In a small tracked robot this gear drives a wheel shaft through a friction clutch: it turns with the shaft in normal running, at 180 rpm and up to 1.5 N m, and slips on it at about 2 N m. It meshes at 24.8 mm centres with a hardened 24-tooth pinion of module 0.8 and 20°, 5.5 mm wide. Measured from the pinion's inner face, the 12 mm shaft has a 22 mm collar from 0.2 to 2.0 mm, bronze discs of 22 x 0.5 mm lie from 2.0 and from 5.5 mm, and a spring presses the stack with 780 N; the hull leaves a bore of 33 mm round the gear. Grease, a sealed hull, 400 a year.

The centre distance fixes the count: 2 x 24.8 / 0.8 − 24 = 38 teeth. The tip circle is then 32 mm, which clears the 33 mm bore by 0.5 mm a side.

The teeth use the pinion's full 5.5 mm, but the discs stand only 3 mm apart. A recess of 22.6 mm, 2.5 mm deep, therefore takes the collar and the first disc into the gear. It leaves a 3 mm web between the discs and 2.9 mm of rim under the teeth.

At slip the tooth force is 2 N m / 15.2 mm = 132 N. With a form factor of 0.38 the root sees 132 / (5.5 x 0.8 x 0.38) = 79 MPa, so wear matters more than strength. I use 16MnCr5, turned, hobbed and case-hardened only 0.2 mm deep, since teeth about 1.2 mm thick must keep a tough core.

The bore is ground after hardening to 12.05 mm, so the gear runs freely on the shaft when the clutch slips.

The part in CadQuery (millimetres):

```python
"""Drive gear."""

import math
import cadquery as cq

SIDES = (-1, 1)
MODULE = 0.8
BACKLASH = 0.06
GEAR_TEETH = 38
GEAR_IN, GEAR_OUT, GEAR_WEB, GEAR_RECESS, GEAR_BORE = 59.5, 65, 62, 22.6, 12.05


def teeth(count):
    """An involute spur gear of 20 degrees, one tooth on +x."""
    pitch_r = MODULE * count / 2
    base_r, root_r, tip_r = pitch_r * math.cos(math.radians(20)), pitch_r - 1.25 * MODULE, pitch_r + MODULE
    involute = lambda r: math.tan(a := math.acos(min(base_r / r, 1))) - a
    half = lambda r: (math.pi * MODULE / 2 - BACKLASH) / (2 * pitch_r) + involute(pitch_r) - involute(r)
    sketch = cq.Workplane("XY").moveTo(root_r * math.cos(half(root_r)), -root_r * math.sin(half(root_r)))
    for k in range(count):
        spot = lambda r, a: (r * math.cos(a + math.tau * k / count), r * math.sin(a + math.tau * k / count))
        rising, falling = ([spot(r, s * half(r)) for r in (root_r, pitch_r, tip_r)] for s in SIDES)
        sketch = (
            sketch.threePointArc(rising[1], rising[2])
            .threePointArc(spot(tip_r, 0), falling[2])
            .threePointArc(falling[1], falling[0])
            .threePointArc(spot(root_r, math.pi / count), spot(root_r, math.tau / count - half(root_r)))
        )
    return sketch.close()


gear = (
    teeth(GEAR_TEETH)
    .extrude(GEAR_OUT - GEAR_IN)
    .faces(">Z")
    .workplane(origin=(0, 0, 0))
    .hole(GEAR_BORE)
    .faces("<Z")
    .workplane(origin=(0, 0, 0))
    .hole(GEAR_RECESS, GEAR_WEB - GEAR_IN)
)

result = gear
```
